This lid closes a chiller's bath of water or glycol at −20 to 100 °C, carries the pump and its 1.3 kg motor, and lifts out with them; 1,500 a year. It squeezes a sponge gasket, 266 × 208 mm outside and 238 × 180 mm inside, by 1 mm with an estimated 1.1 kN, down to 7 mm spacers with M4 screws at (±126, ±45), (0, ±97) and (±75, ±97) from its middle. A 16 mm shaft turns at (−56, −14), its 24 mm V-ring running on the lid's underside, with M4 motor screws 24 mm from it along both axes and M4 pump screws 52 mm from it at 90°, 210° and 330°; 12 mm pipes pass at (−82, −67) and (−22, −67), a 32 mm neck at (97, 59), and M10 glands at (27, −37), (79, −37), (−82, 56), (−20, 48) and (53, −3.25).

Pump, motor and gasket all need a flat, stiff plate, and every opening is a round hole. I laser cut the lid from 3 mm stainless 304 with no bends. It resists glycol and takes welded pipes.

The thickness keeps the gasket evenly squeezed. About 1.1 kN round an 830 mm rim is 1.3 N/mm. Over the longest gap between spacers, 90 mm, a 14 mm wide strip of rim bows 1.3 × 90⁴ / (384 × 193,000 × 31.5) = 0.04 mm, against 1 mm of squeeze. The gasket force itself still has to be tested.

The ten rim holes are 4.5 mm, smaller than the 7 mm spacers, so the lid comes to rest on them.

The shaft's hole is 18 mm. That gives 1 mm of clearance all round and leaves the V-ring a 3 mm wide band to run on. The pipe and neck holes are 0.2 mm oversize for welding, and the gland holes are 10.5 mm.

The model, in FreeCAD:

```python
"""Tank lid."""

import FreeCAD as App
import Part
from FreeCAD import Vector
from math import cos, radians, sin

M4_CLEAR = 4.5
M10_CLEAR = 10.5
TANK = (228, 170)
TANK_R = 25
RIM = 19
LID_T = 3
LID_SCREWS = [(x, y) for x in (-126, 126) for y in (-45, 45)] + [(x, y) for x in (-75, 0, 75) for y in (-97, 97)]
PIPE_D = 12
SLIP = 0.2
FLOAT = (-82, 56)
SENSOR = (-20, 48)
FILL = (97, 59)
NECK_D = 32
PUMP = (-56, -14)
OUTLET = (-26, -53)
RETURN = (34, -53)
POST_R = 52
PORTS = [(PUMP[0] + x, PUMP[1] + y) for x, y in (OUTLET, RETURN)]
PUMP_POSTS = [(POST_R * cos(radians(a)), POST_R * sin(radians(a))) for a in (90, 210, 330)]
SHAFT_D = 16
MOTOR_SCREWS = [(-24, 0), (24, 0), (0, -24), (0, 24)]
COIL = (53, -17)
HEATER_R = 20
HEATER_D = 6.5
HEATER_LEG = 26
HEATER_LEGS = [(COIL[0] + s * HEATER_LEG, COIL[1] - HEATER_R) for s in (-1, 1)]
BULB_D = 6
BULB = (COIL[0], COIL[1] + HEATER_R - (HEATER_D + BULB_D) / 2)


def holes(d, places, origin=(0, 0)):
    return [
        Part.makeCylinder(d / 2, LID_T + 2, Vector(origin[0] + x, origin[1] + y, -1))
        for x, y in places
    ]


def tank_plate(grow, thickness):
    length, width = TANK[0] + 2 * grow, TANK[1] + 2 * grow
    plate = Part.makeBox(length, width, thickness, Vector(-length / 2, -width / 2, 0))
    corners = [e for e in plate.Edges if e.BoundBox.ZLength > thickness / 2]
    return plate.makeFillet(TANK_R + grow, corners)


lid = tank_plate(RIM, LID_T)
lid = lid.cut(
    holes(M4_CLEAR, LID_SCREWS)
    + holes(M4_CLEAR, PUMP_POSTS + MOTOR_SCREWS, PUMP)
    + holes(SHAFT_D + 2, [PUMP])
    + holes(PIPE_D + SLIP, PORTS)
    + holes(NECK_D + SLIP, [FILL])
    + holes(M10_CLEAR, HEATER_LEGS + [FLOAT, SENSOR, BULB])
)

result = lid
Part.show(result)
```
